Users lock an industrial plug to its socket by turning a PA6 ring, in rain and mud, with wet gloves. The bare ring is too slippery. Give it a gripping surface that stays on from -25 to +40 °C and under a hand torque of 5 Nm.

The ring is 37 mm long. From its front edge, the outside measures:

- 109 mm in diameter for the first 2.5 mm, then a step down to 105.4 mm, tapering to 103.6 mm at the back.
- Six ribs, 60° apart, from 2.5 to 32.5 mm. They narrow from 2 mm wide at the front to 1.4 mm at the back, and stand 0.6 to 1.1 mm proud.
- Two opposite humps on the front edge, each midway between two ribs. They rise 1.5 mm and are 34 mm wide at the base, 26 mm at the top.

Nothing may exceed 130 mm in diameter. We build 40,000 plugs a year, with one ring each.

Soft rubber holds a wet glove better than hard plastic, so the ring gets a TPE skin. It is injected over the ring as a second shot, in a grade that bonds to polyamide, which leaves no joint to glue.

Wings of 20 mm would give more leverage, but on a 109 mm ring they would reach 149 mm. Instead, six pads stand between flutes about 1 mm deep, and the largest diameter is 114 mm. The pads narrow from about 36 to 22 mm toward the back. The flutes leave at least 1.5 mm of rubber over the ring.

If the bond let go, the ribs would still drive the skin. At 5 Nm they carry 5 / 0.053 = 94 N on about 150 mm², or 0.6 MPa.

Studs 0.6 mm high roughen the pads. They are low and soft enough to strip from the mould's slides. The front band follows the two humps, so rubber and ring end level there.

CAD program (CadQuery, mm):

```python
"""Ring grip."""

from math import degrees, radians, sin
import cadquery as cq

DRAFT = 0.6
RING_L = 37
RING_R = 57
RING_BORE_R = 49
RING_LIP_R = 54.5
LUG_W, CROWN_H = 25, 1.5
RING_BOND = [(RING_LIP_R, 0), (RING_LIP_R, -2.5), (52.7, -2.5), (51.8, -RING_L)]
RING_PAD = [(56, -11), (54.5, -36)]
PADS, PAD_HALF_ANGLES, PAD_STEP = 6, (19, 11), 1.1
STUD_R = 1.2
STUD_H = 0.6
STUD_PITCH = 3.5


def turned(*section):
    """A solid of revolution about z."""
    return cq.Workplane("XZ").polyline(section).close().revolve(360, (0, 0, 0), (0, 1, 0))


def between(line, z):
    """The first coordinate of a falling line of points at the level z."""
    (a, z0), (b, z1) = line
    return a + (b - a) * (z - z0) / (z1 - z0)


def studs(flank, places):
    """Low studs on a turned flank, at (angle, z)."""
    tip = (STUD_H, 0, 0)
    base = [(-0.1, y * STUD_R, z * STUD_R) for y, z in ((1, 0), (0, 1), (-1, 0), (0, -1))]
    outlines = [base[::-1], *[(base[i - 1], base[i], tip) for i in range(4)]]
    faces = [cq.Face.makeFromWires(cq.Wire.makePolygon(points, close=True)) for points in outlines]
    stud = cq.Solid.makeSolid(cq.Shell.makeShell(faces))
    return cq.Workplane().newObject([
        stud.moved(cq.Location((0, 0, 0), (0, 0, 1), a) * cq.Location((between(flank, z), 0, z)))
        for a, z in places
    ])


def padded(sleeve, cone):
    """Sinks flutes into a grip, and studs the tapered pads that stand between them."""
    (r0, z0), (r1, z1) = cone
    w0, w1 = (r * sin(radians(180 / PADS - a)) for r, a in zip((r0, r1), PAD_HALF_ANGLES))
    layer = turned((r0 + PAD_STEP, z0 + 2), (r0 - PAD_STEP, z0 - 2), (r1 - PAD_STEP - 0.3, z1 - 5), (r0 + PAD_STEP, z1 - 5))

    def outline(flare):
        return [(-w0 - flare, z0 + 1), (w0 + flare, z0 + 1), (w1 + 1.5 + flare, z1 - 4), (-w1 - 1.5 - flare, z1 - 4)]

    flute = (
        cq.Workplane("XZ")
        .workplane(offset=r0 - 8)
        .polyline(outline(-2)).close()
        .workplane(offset=10)
        .polyline(outline(1.5)).close()
        .loft(ruled=True)
        .intersect(layer)
    )
    places = []
    for row in range(int((z0 - z1 - 2) / (STUD_PITCH / 2)) + 1):
        z = z0 - 1.2 - row * STUD_PITCH / 2
        step = degrees(STUD_PITCH / 2 / between(cone, z))
        edge = between([*zip(PAD_HALF_ANGLES, (z0, z1))], z) - 0.75 * step
        places += [(pad * 360 / PADS + k * step, z) for pad in range(PADS) for k in range(row % 2 - 12, 13, 2) if abs(k) * step < edge]
    grip = sleeve
    for pad in range(PADS):
        grip = grip.cut(flute.rotate((0, 0, 0), (0, 0, 1), pad * 360 / PADS))
    return grip.union(studs(cone, places))


# the rise of the rubber's front band at the ring's two humps
half = LUG_W / 2
crown = (
    cq.Workplane("XZ")
    .polyline([(-half - 4.5, 0), (half + 4.5, 0), (half + 0.5, CROWN_H), (-half - 0.5, CROWN_H)])
    .close()
    .extrude(1.5 * RING_LIP_R, both=True)
    .intersect(turned((RING_LIP_R, 0), (RING_R - 0.7, 0), (RING_R - 1.1, CROWN_H), (RING_LIP_R, CROWN_H)))
)

# drafted radial ribs that key the grip
rib_r0, rib_r1 = RING_BORE_R + 1, 53.3
ribs = (
    cq.Workplane(cq.Plane(origin=(0, 0, RING_BOND[1][1]), xDir=(1, 0, 0), normal=(0, 0, -1)))
    .polarArray((rib_r0 + rib_r1) / 2, 0, 360, PADS)
    .rect(rib_r1 - rib_r0, 2)
    .extrude(30, taper=DRAFT)
)

sleeve = (
    turned(*RING_BOND, (53.5, -RING_L), *RING_PAD[::-1], (RING_R, -4), (RING_R, -1), (RING_R - 0.7, 0))
    .union(crown)
    .cut(ribs)
)

result = padded(sleeve, RING_PAD)
```
